When a robot's push handle is raised, an 8 mm detent pin across its front keeps it from folding; a pair of these lugs holds the pin. All positions are from the handle's hinge axis: the aluminium deck they stand on has its top 27 mm above, and the pin's centre is 14.4 mm forward and 43.2 mm up. The lugs stand on either side of a slot, 47 mm apart inside, and the pin grips 60 mm at most. Someone pushing with 200 N loads the pin with 3.5 kN, forward and 15° upward, shared by both. The pin is drawn and replaced by hand every time. Make 1,000 a year.

Each lug takes 1.75 kN at a pin only 16 mm above the deck, so a flat plate on edge will do. It is aluminium 5052, which can be welded to the deck, laser-cut 6 mm thick. Two lugs and the gap come to 59 mm, inside the pin's 60 mm grip.

The foot is 60 mm long for the weld and runs from 39 mm ahead of the hinge to 21 mm behind it. Along that length the push bends the plate with only 1,750 × 16 / 3,600 = 8 MPa. The plate tapers up to a round crown of 10 mm radius about the pin, which leaves 5.9 mm of metal round the hole. The hole is 8.2 mm, so the pin slides by hand, and presses with 1,750 / (6 × 8) = 36 MPa. An 8 mm pin through both lugs keeps their holes in line during welding. Where the brief puts it, though, that pin would clear the front of the raised handle by only 0.1 mm; welding can shift the lugs by more, and then the pin won't go in. So the holes lie 0.4 mm further from the handle, 14.8 mm forward of the hinge axis and 43.3 mm up. The lugs are welded with a 0.5 mm shim between the pin and the handle's bare hinge block, bolted in and raised against its stop. This leaves the handle less than 1° of play.

CAD program (build123d, mm):

```python
"""Lock lug. One on each side of the handle's slot; through the pin they take 135 N m, a push of 200 N on the drawn-out handle.

x points aft and y up, from the robot's origin; the hinge axis lies at x = 215, y = 688.
"""

import math
from build123d import *

TOP_Z = 715
STEM_Z = 688
HINGE_X, HANDLE_SWING = 215, 105
KNUCKLE = 42
BOLT_HOLE = 8.2
LOCK_PIN, LOCK_ALONG, LOCK_LUG_T, LOCK_LUG_X = (8, 60), 38, 6, (176, 236)  # the pin lies across the front of the raised handle's hinge block, which is KNUCKLE thick


def polar(radius, degrees, centre=(0, 0)):
    return centre[0] + radius * math.cos(math.radians(degrees)), centre[1] + radius * math.sin(math.radians(degrees))


def outline(points, radius=0):
    with BuildSketch() as sketch:
        Polygon(*(points if Face(Wire.make_polygon(points)).normal_at().Z > 0 else points[::-1]), align=None)
        if radius:
            fillet(sketch.vertices(), radius)
    return sketch.sketch


def panel(size, radius, centre=(0, 0)):
    with BuildSketch() as sketch:
        with Locations(centre):
            RectangleRounded(*size[:2], radius) if radius else Rectangle(*size[:2])
    return sketch.sketch


def span(u, v, radius=0):
    return panel((abs(u[1] - u[0]), abs(v[1] - v[0])), radius, (sum(u) / 2, sum(v) / 2))


def drill(plane, spots, d, depth=None):
    with Locations(plane), Locations(*spots):
        Hole(d / 2, depth)


# The pin clears the raised handle by 0.5, so that it still goes in when welding shifts the lugs; a shim sets this gap
LOCK_AT = polar(KNUCKLE / 2 + LOCK_PIN[0] / 2 + 0.5, 270 - HANDLE_SWING, polar(LOCK_ALONG, 180 - HANDLE_SWING, (HINGE_X, STEM_Z)))

(x0, x1), crown = LOCK_LUG_X, LOCK_PIN[0] + 2
with BuildPart() as lug:
    with BuildSketch():
        add(span((x0, x1), (TOP_Z, TOP_Z + 4)))
        with Locations(LOCK_AT):
            Circle(crown)
        add(outline([(x0, TOP_Z + 4), (x1, TOP_Z + 4), polar(crown, 55, LOCK_AT), polar(crown, 135, LOCK_AT)]))
    extrude(amount=LOCK_LUG_T)
    drill(Plane.XY, [LOCK_AT], BOLT_HOLE)

result = lug.part
```
